This tube is the arm between a drone's hub hinge and one rotor pod.

Distances are from the tube's inner end, which stands on the floor of the hinge socket.
- Socket: 38.1 mm bore, gripping up to 49 mm; an M4 lock screw from below at 10 mm.
- Pod: grips a 38 mm tube from 428 mm to its end at 500 mm; a 4 mm peg from below at 466 mm.
- Rotor axis: vertical, at 551 mm. It lifts with up to 157 N and twists the pod with 5.4 N·m.
- The rotor may rise no more than 5 mm through bending of the tube.
- Two 4.5 mm wires and one 3 mm lead run inside.
- Knocks in vans, rain; 900 a year.

Socket and pod fix the outside at 38 mm and the length at 500 mm. The wall and the metal are mine to choose.

Bending decides the wall. With 502 mm from the socket's mouth to the rotor, a 1.2 mm wall in aluminium lets the rotor rise 4.1 mm. At 1 mm it would be 4.8 mm, with hardly any margin, and at 0.8 mm 5.9 mm, too much. Stress at the mouth is 78.8 N·m / 1,237 mm³ = 64 MPa, so 6061-T6 is strong enough and no dearer alloy is needed.

The tube is sawn from stock, drilled in a jig and anodised. Both 4.2 mm holes go through the lower wall only. The lock screw's hole is deep in the socket, where the tube hardly bends, and the peg's is near the lightly loaded outer end. The 35.6 mm bore leaves ample room for the wires.

The part in build123d (millimetres):

```python
"""Arm tube. It stands on its inner end, at z = 0; +x is its underside in the drone."""

from build123d import *

ROTOR_R = 850
PIVOT_R = 285
STOP_X = 10  # from the hinge's pin to the near face of the socket's floor; the tube stands on the far one
SOCKET_FLOOR = 4
LOCK_X = 24
TUBE_D = 38
TUBE_WALL = 1.2
TUBE_L = 500
TUBE_HOLE = 4.2
TUBE_R = PIVOT_R + STOP_X + SOCKET_FLOOR
PEG_X = -85
TUBE_HOLES = (PIVOT_R + LOCK_X - TUBE_R, ROTOR_R + PEG_X - TUBE_R)
UP = (Align.CENTER, Align.CENTER, Align.MIN)
CUT = Mode.SUBTRACT


def tube(d, wall, length):
    with BuildPart() as piece:
        with BuildSketch():
            Circle(d / 2)
            Circle(d / 2 - wall, mode=CUT)
        extrude(amount=length)
    return piece.part


with BuildPart() as arm:
    add(tube(TUBE_D, TUBE_WALL, TUBE_L))
    with Locations([Location((0, 0, z), (0, 90, 0)) for z in TUBE_HOLES]):
        Cylinder(TUBE_HOLE / 2, TUBE_D, align=UP, mode=CUT)

result = arm.part
```
